A level strut is wanted between the leaning front of a machine frame and its upright rear posts, so that the front can't bow backwards.

Work from the front face of the rear post, which is plumb and 101.6 mm wide. The back of the front post, also 101.6 mm wide, leans away from upright by 20 degrees and comes closer to the rear post as it rises. At the strut's mid-height the faces are 437 mm apart.

A vacuum manifold, a box 101.6 mm square, is welded on top of the strut with its centreline 140 mm from the datum. With its valves it weighs roughly 100 kg, spread over three struts. The strut may also be pushed lengthwise by up to 4.1 kN from gantry, table and sheet. 75 a year, painted with the frame.

I use 101.6 mm square tube with a 5 mm wall, in S235. It is as wide as both posts, so its sides run flush with theirs, and its flat top gives the manifold a seat to weld to.

The lengthwise 4.1 kN over 1,870 mm² is 2.2 MPa, and a strut 437 mm long and 100 mm thick won't buckle. The manifold adds a few hundred newtons, which this section hardly notices.

The rear end is sawn square. The front end is sawn at 20 degrees to lie flat against the leaning post, so the top is about 418 mm long and the underside 455 mm. A square cut there would leave a wedge-shaped gap of 37 mm to fill with weld. There are no holes.

The part in CadQuery (millimetres):

```python
"""Lower tie.

x runs from the back of the leaning front post, at the strut's mid-height, to the front face of the rear post at x = 437; z is up.
"""

import math
import cadquery as cq

POST = 101.6
POST_TUBE = (POST, POST, 5)  # width, height, wall
BEARER_TUBE = (76.2, 44.45, 5)
LEAN, TABLE_Z = 20, 370
GRID_T = 25.4
FACE_W = -GRID_T - BEARER_TUBE[1]
BACK_W = FACE_W - POST
REAR_Y = 940
TIES_Z = (1200, 1900)
COS, TAN = (f(math.radians(LEAN)) for f in (math.cos, math.tan))


def bar(width, height, length, radius):
    """A rounded bar along x from 0."""
    return (
        cq.Workplane("XY")
        .box(length, width, height, centered=(False, True, True))
        .edges("|X")
        .fillet(radius)
    )


def tube(section, length, bevels=(0, 0)):
    """Box section along x from 0; a bevel leans that end's cut about y."""
    width, height, wall = section
    stock = length + 2 * height
    ring = bar(width, height, stock, 2 * wall).cut(
        bar(width - 2 * wall, height - 2 * wall, stock, wall)
    )
    a, b = (height * math.tan(math.radians(angle)) for angle in bevels)
    sawn = (
        cq.Workplane("XZ")
        .polyline([(-a, -height), (length - b, -height), (length + b, height), (a, height)])
        .close()
        .extrude(width, both=True)
    )
    return ring.translate((-height, 0, 0)).intersect(sawn)


def slope_y(w, z):
    """y of the plane w at a height."""
    return (z - TABLE_Z) * TAN - w / COS


result = tube(POST_TUBE, REAR_Y - slope_y(BACK_W, TIES_Z[0] + POST / 2), bevels=(LEAN, 0))
```
